- Closes an opening 80 x 480 in the steel vessel of a vacuum furnace. Heating rods end behind it, and it comes off whenever they are changed.
- Datum: centre of the machined rim, 132 x 532. The rim has twelve M6 threads at x = ±57, in six rows at a pitch of 102.8.
- A 5 mm rubber cord lies in the rim's groove, 3.8 deep. The groove's outer edge is 100.2 x 500.2. Cover and rim meet metal to metal.
- Pressure: 1 bar inward under vacuum, 0.2 bar outward at the relief setting.
- Two of the four hang under the vessel. They must pass an opening 140 x 540, and a hatch lies 14.5 below the rim. Bolt heads are 4 high.
- The rod ends run at an estimated 270 to 380 °C.
- The cover is earthed through its seat.
- 240 a year.

The rim already holds the groove and the threads, so the cover can be a flat plate, laser cut from 6.35 S235. Only the face toward the rim needs grinding.

- **Thickness:** vacuum bends it across the 80 opening. Per millimetre of length that is 0.1 x 80² / 8 = 80 N mm on 6.7 mm³, or 12 MPa. With a 4 mm bolt head it takes 10.35 of the 14.5 above the hatch.
- **Outline:** 132 x 532 matches the rim and passes the 140 x 540 opening with 4 a side.
- **Holes:** twelve of 6.6 for M6. At 0.2 bar the cover is pushed off with about 0.02 x 94 x 494 = 0.93 kN, only 77 N a bolt. The holes stay 3.6 outside the groove, so no bolt needs a seal of its own.
- **Finish:** the face toward the rim is ground clean to Ra 1.6, since mill scale and rolling marks would let air in under the cord, and scale is a poor earth contact. Then heat-resistant paint, with the seat left bare. The cord then seals on steel and the cover is earthed by contact.

CAD program (CadQuery, mm):

```python
"""Well cover."""

import cadquery as cq

WALL = 6.35
CLEAR = {3: 3.4, 4: 4.5, 5: 5.5, 6: 6.6, 8: 9, 10: 11}  # clearance holes, ISO 273
OPENING_R = 5
WELL = (80, 480, 88)
WELL_LAND = 26
WELL_EDGE = 9
WELL_BOLTS = (2, 6)
WELL_PLATE = (WELL[0] + 2 * WELL_LAND, WELL[1] + 2 * WELL_LAND)


def grid(dx, dy, nx=2, ny=2):
    return [((i - (nx - 1) / 2) * dx, (j - (ny - 1) / 2) * dy) for i in range(nx) for j in range(ny)]


def bolt_ring(plate, edge, count):
    """Evenly spaced places round the rim of a rectangular plate."""
    w, h = plate[0] - 2 * edge, plate[1] - 2 * edge
    return [(x, y) for x, y in grid(w / (count[0] - 1), h / (count[1] - 1), *count) if abs(x) > w / 2 - 1 or abs(y) > h / 2 - 1]


size = WELL_PLATE
edge = WELL_EDGE
count = WELL_BOLTS
hole = CLEAR[6]
t = WALL

plate = (
    cq.Workplane("XY")
    .box(*size, t, centered=(True, True, False))
    .edges("|Z")
    .fillet(OPENING_R)
    .faces(">Z")
    .workplane(origin=(0, 0, t))
    .pushPoints(bolt_ring(size, edge, count))
    .hole(hole)
)

result = plate
```
